- Drives a rubber track, and carries a road wheel that can be taken off.
- Datum: the shaft's axis and the track's middle plane; outward is positive.
- Shaft: 25 mm with a key 8 × 7 × 22 mm. A sleeve's end at 0 locates the part. An M25 locknut, 38 mm across, with a tab washer 42 mm across, holds it. The shaft ends at 35 mm.
- Track: 8 mm round lugs, 18 mm long, 14.8 mm apart along a cord 2 mm above the inner face; a centre rib 5 mm wide and 4.5 mm high; guide horns 4 mm high, which start 17 mm either side of the middle plane. The inner face wraps a radius of 111 mm.
- Road wheel: a 49.94 mm spigot entering 6 mm, bored 40 mm wide and 7 mm deep to pass over the locknut, a flange face at 35 mm, and three 6 mm pins, 8 mm long, on a 65 mm circle.
- With the wheel off, nothing may stand beyond 35 mm.
- Torque 50 Nm at peak. Mud and stones.
- 240 pieces a year.

Nothing may pass the 35 mm face, so the locknut has to disappear into the part. The hub's outer face has a recess of 50 mm, 9 mm deep; it hides nut and washer and also centres the wheel's spigot. Three 6.2 mm holes, 9 mm deep, take the drive pins.

At 50 Nm the key presses with 4 kN on 14 × 3 mm, about 95 MPa. That and the stones decide for 7075, anodised.

With the cord at 113 mm, 48 notches match the track's pitch. They are 9 mm wide for the 8 mm lugs, and open outward so that lugs enter freely. A groove 6 mm wide and 7 mm deep lets the centre rib run clear. The rim is 24 mm wide.

The blank is turned, then notches and windows are milled and the keyway broached. Ten windows leave spokes of 7 mm and let mud fall through; a pocket in the inner side takes out more metal.

The part in build123d (millimetres):

```python
"""Sprocket. z runs outward from the robot's middle; the brief's datum, the track's middle plane, lies at z = 165."""

import math
from functools import cache
from build123d import *

def sin(degrees):
    return math.sin(math.radians(degrees))


def cos(degrees):
    return math.cos(math.radians(degrees))


def polar(radius, angle, x=0, y=0):
    return x + radius * cos(angle), y + radius * sin(angle)


def ring(radius, count, start=0, x=0, y=0):
    return [polar(radius, start + 360 * k / count, x, y) for k in range(count)]


def above(z, points=((0, 0),)):
    """Mouths of holes in a face that looks along +z."""
    return [Pos(x, y, z) for x, y in points]


LEAD_IN = 0.5
DRIVE_KEY = (8, 7, 22, 176.5)
TRACK_Z = 165
LUG = 8
TRACK_RIB = (5, 4.5)
SPROCKET_R, SPROCKET_TEETH, SPOKES = 111, 48, 10
RAIL_HALF = 12
HUB_FACE = 200
SPROCKET_HUB, SPROCKET_SEAT, SPROCKET_POCKET = 165, 191, (19, 66, 174)  # the pocket's radii and floor
HUB_PILOT = 50
HUB_PINS = ring(32.5, 3, 60)
LARGE_DOWEL = 6
DOWN = (Align.CENTER, Align.CENTER, Align.MAX)
CUT = Mode.SUBTRACT


def level(z):
    return Plane.XY.offset(z)


def outline(points, mode=Mode.ADD):
    """A polygon of (x, y), or of (x, y, radius) where the corner is rounded."""
    runs = []
    for k, corner in enumerate(points):
        here = Vector(*corner[:2])
        if len(corner) < 3:
            runs.append([here])
            continue
        back, on = ((Vector(*points[(k + step) % len(points)][:2]) - here).normalized() for step in (-1, 1))
        half = back.get_angle(on) / 2
        reach = corner[2] * cos(half) / sin(half)
        runs.append([here + back * reach, here + (back + on).normalized() * corner[2] * (1 / sin(half) - 1), here + on * reach])
    closed(runs, mode)


def closed(runs, mode):
    edges = []
    for run, following in zip(runs, runs[1:] + runs[:1]):
        if len(run) == 3:
            edges.append(Edge.make_three_point_arc(*run))
        if (run[-1] - following[0]).length > 1e-6:
            edges.append(Edge.make_line(run[-1], following[0]))
    add(Face(Wire(edges)), mode=mode)


def chamfered(profile):
    """The corners of a profile of (radius, z), or of (radius, z, chamfer)."""
    points = []
    for k, corner in enumerate(profile):
        here = Vector(*corner[:2])
        if len(corner) < 3:
            points.append(here)
        else:
            points += [here + (Vector(*profile[(k + step) % len(profile)][:2]) - here).normalized() * corner[2] for step in (-1, 1)]
    return points


def turned(profile, mode=Mode.ADD):
    revolve(Plane.XZ * Face(Wire.make_polygon(chamfered(profile))), Axis.Z, mode=mode)


def block(x, y, z, mode=Mode.ADD):
    with Locations((x[0], y[0], z[0])):
        Box(x[1] - x[0], y[1] - y[0], z[1] - z[0], align=Align.MIN, mode=mode)


def drilled(places, diameter, depth):
    with Locations(*places):
        Cylinder(diameter / 2, depth, align=DOWN, mode=CUT)


def keyway_top(key, shaft):
    return shaft / 2 - 4 + key[1] + 0.3


@cache
def make_sprocket():
    inner, outer = TRACK_Z - RAIL_HALF, TRACK_Z + RAIL_HALF
    (hub, step, floor), groove = SPROCKET_POCKET, TRACK_RIB[0] / 2 + 0.5
    with BuildPart() as sprocket:
        turned([(12.5, SPROCKET_HUB, LEAD_IN), (hub, SPROCKET_HUB), (hub, floor), (step, floor), (step, SPROCKET_HUB), (95, SPROCKET_HUB), (98, inner), (SPROCKET_R, inner, LEAD_IN),
                (SPROCKET_R, TRACK_Z - groove), (SPROCKET_R - 7, TRACK_Z - groove), (SPROCKET_R - 7, TRACK_Z + groove), (SPROCKET_R, TRACK_Z + groove), (SPROCKET_R, outer, LEAD_IN),
                (96, outer), (40, HUB_FACE - 6), (40, HUB_FACE, 1), (HUB_PILOT / 2, HUB_FACE, LEAD_IN), (HUB_PILOT / 2, SPROCKET_SEAT), (12.5, SPROCKET_SEAT, LEAD_IN)])
        with BuildSketch(level(inner)):
            with PolarLocations(SPROCKET_R - 1, SPROCKET_TEETH):
                Circle(LUG / 2 + 0.5)
            with PolarLocations(SPROCKET_R + 2.5, SPROCKET_TEETH):  # lead-in for the lugs
                Circle(5.6)
        extrude(amount=outer - inner, mode=CUT)
        with BuildSketch(mode=Mode.PRIVATE) as window:
            half = 180 / SPOKES
            edge = lambda x: x * math.tan(math.radians(half)) - 3.5 / cos(half)
            outline([(43, -edge(43), 5.5), (89, -edge(89), 5.5), (94, 0, 60), (89, edge(89), 5.5), (43, edge(43), 5.5)])
        with BuildSketch(level(inner)):
            with PolarLocations(0, SPOKES):
                add(window.sketch)
        extrude(amount=HUB_FACE - inner, mode=CUT)
        block((0, keyway_top(DRIVE_KEY, 25)), (-DRIVE_KEY[0] / 2, DRIVE_KEY[0] / 2), (inner, SPROCKET_SEAT), CUT)
        drilled(above(HUB_FACE, HUB_PINS), LARGE_DOWEL + 0.2, 9)  # for the wheel's drive pins
    return sprocket.part


result = make_sprocket()
```
